- Holds one bracket arm of a spiral conveyor to its aluminium column, at whatever height the arm needs.
- Sits in a vertical T-slot: mouth 11 mm, lips 5 mm thick, room behind them 20 mm wide and 17.6 mm deep. It enters from the slot's end before the column is closed.
- The arm's foot, 6.35 mm thick, lies on the outside of the lips. Two M10 x 25 screws pass through it, 90 mm apart, one above the other.
- Worst load: 600 N of belt and cartons on the outer rail, 404 mm from the column's face, so one screw pulls 600 x 404 / 90 = 2.7 kN.
- No spanner reaches it, and it must not turn as the screws are tightened.
- Dry hall with cardboard dust.
- 13,200 a year.

At 13,200 a year the nut should need little more than a saw and a tap, so I cut it from 19.05 x 9.53 mm flat bar in S235. It is tapped, tumbled and zinc-plated.

The bar's width does two jobs. In the 20 mm room it has 0.95 mm of play, enough to slide and too little to turn. It also reaches 4 mm under each lip, so over 30 mm of length the worst pull presses on the aluminium with 2700 / (2 x 4 x 30) = 11 N/mm². Tightening presses harder: at 25 N m a screw clamps with about 25 / (0.2 x 0.01) = 12,500 N, which is 52 N/mm² and still far below the 170 at which the column's 6063-T6 yields. The arm needs that grip, as only friction keeps it from sliding down the slot: at a coefficient of 0.15 the two screws hold 2 x 12,500 x 0.15 = 3750 N against its 600 N.

One bar takes both screws. It is 120 mm long, with the two M10 threads 90 mm apart and 15 mm from the ends. The fitter has one piece to slide to height, and the second hole is in line once the first screw is in.

A thickness of 9.53 mm gives about six turns of thread. The screws come 4 mm out of the back and still clear the slot's floor by 4 mm.

CAD program (FreeCAD, mm):

```python
"""Arm slot nut. x = 0 is the face that bears under the slot's lips, with x pointing out of the slot; z is up the column, from the belt's height at this arm."""

import FreeCAD as App
import Part
from FreeCAD import Vector

PLATE_10 = 9.53
SLOT_NUT_W, SLOT_NUT_END = 19.05, 15
ARM_SCREW_Z = (-58, -148)
X = Vector(1, 0, 0)


def drill(shape, places, d, depth=20):
    """Holes into the bar, from points on the face under the lips."""
    holes = [Part.makeCylinder(d / 2, depth + 1, p - X * depth, X) for p in places]
    return shape.cut(holes)


rows = ARM_SCREW_Z
start, end = min(rows) - SLOT_NUT_END, max(rows) + SLOT_NUT_END

nut = Part.makeBox(PLATE_10, SLOT_NUT_W, end - start, Vector(-PLATE_10, -SLOT_NUT_W / 2, start))
nut = drill(nut, [Vector(0, 0, z) for z in rows], 10)

result = nut
Part.show(result)
```
